The incubator's door has an upright bar as its handle, with the same bracket at the top and, turned over, at the bottom. Design that bracket.

Datum is the door's top front edge, in line with the bar. The bar is a tube of 30 x 16 mm outside and 26 x 12 mm inside, with 4 mm inner corners, its wide side parallel to the door. Its axis is 56 mm in front of the door and it ends 17 mm below the datum. The door's skin is 1.2 mm steel with one 5.5 mm hole, 11 mm below the edge. An M5 screw comes through it from inside and stands out 9.6 mm. The door's top is flat and 56 mm deep.

A 200 N tug at the bar's middle gives 100 N at each bracket, straight away from the door. Sideways, 90 mm is free each way.

Lab air, hands, ethanol wipes. 1200 a year.

With one screw, the bracket needs something else to stop it twisting. So it wraps the door's edge: a plate 100 mm wide and 3 mm thick runs 38 mm back over the top. The bar pulls about 12 mm below the screw, and the plate takes that moment by pressing on the door with 100 × 12/38 = 32 N. Its width also stops the bracket turning round the screw.

A hollow spigot of 25.9 x 11.9 mm goes 12 mm into the tube, with 0.05 mm of play a side at its root.

I mould it in PA6 with 30% glass, since this shape would take several welded pieces in metal. The arm is cored from the bar's side, leaving ribs and outer walls of about 2 to 4 mm. Two ribs 8.4 mm apart keep an M5 nut, 8 mm across flats, from turning. The screw hole lies across the mould's pull, so it is drilled afterwards and the mould needs no slide.

CAD program (CadQuery, mm):

```python
"""Handle bracket."""

import cadquery as cq

HANDLE_OUT = 56
BAR_W = 30
BAR_D = 16
BAR_WALL = 2
ARM_DROP, HANDLE_SCREW, BRACKET_T = 17, 11, 3


def rounded(width, height, radius, corners=None):
    return cq.Sketch().rect(width, height).vertices(corners).fillet(radius)


def bracket_moulding():
    """The origin is on the door's top front edge. A nut lies between the ribs, and a spigot plugs the bar."""
    tip, t = -HANDLE_OUT - BAR_D / 2 - 0.5, BRACKET_T
    back = -t - 0.5

    top = (
        cq.Workplane("XY", origin=(0, (tip + 22) / 2, 0))
        .placeSketch(rounded(BAR_W + 1, 22 - tip, 6))
        .extrude(8, taper=2)
    )
    profile = (
        cq.Workplane("YZ")
        .polyline([(tip, 0), (22, 0), (22, t), (-5, 6), (-45, 4), (tip, 1)])
        .close()
        .extrude(BAR_W, both=True)
    )
    plate = (
        cq.Workplane("XY", origin=(0, back + 42 / 2, 0))
        .placeSketch(rounded(100, 42, 1.5))
        .extrude(t)
    )
    flange = (
        cq.Workplane("XY", origin=(0, back / 2, 0))
        .placeSketch(rounded(100, t + 0.5, 1.5))
        .extrude(-22, taper=0.6)
    )
    arm = (
        cq.Workplane("XY", origin=(0, (tip - 1) / 2, 0))
        .placeSketch(rounded(BAR_W + 1, -1 - tip, 6, "<Y"))
        .extrude(-ARM_DROP, taper=1)
    )
    spigot = (
        cq.Workplane("XY", origin=(0, -HANDLE_OUT, -ARM_DROP))
        .placeSketch(
            rounded(BAR_W - 2 * BAR_WALL - 0.1, BAR_D - 2 * BAR_WALL - 0.1, 4)
        )
        .extrude(-12, taper=0.6)
    )
    pockets = cq.Workplane("XY", origin=(0, -26.5, -ARM_DROP))
    nut_slot = pockets.rect(8.4, 45).extrude(ARM_DROP + 1.5, taper=0.6)
    side_slots = (
        pockets.pushPoints([(-9.5, 0), (9.5, 0)])
        .rect(6.4, 45)
        .extrude(ARM_DROP + 1.5, taper=0.6)
    )
    spigot_core = (
        cq.Workplane("XY", origin=(0, -HANDLE_OUT, -ARM_DROP - 12))
        .placeSketch(rounded(23.2, 9.2, 2.6))
        .extrude(ARM_DROP + 11, taper=0.6)
    )

    return (
        top.intersect(profile)
        .union(plate)
        .union(flange)
        .union(arm)
        .union(spigot)
        .cut(nut_slot)
        .cut(side_slots)
        .cut(spigot_core)
    )


screw_hole = (
    cq.Workplane("XZ", origin=(0, 0, -HANDLE_SCREW)).circle(2.75).extrude(8)
)

result = bracket_moulding().cut(screw_hole)
```
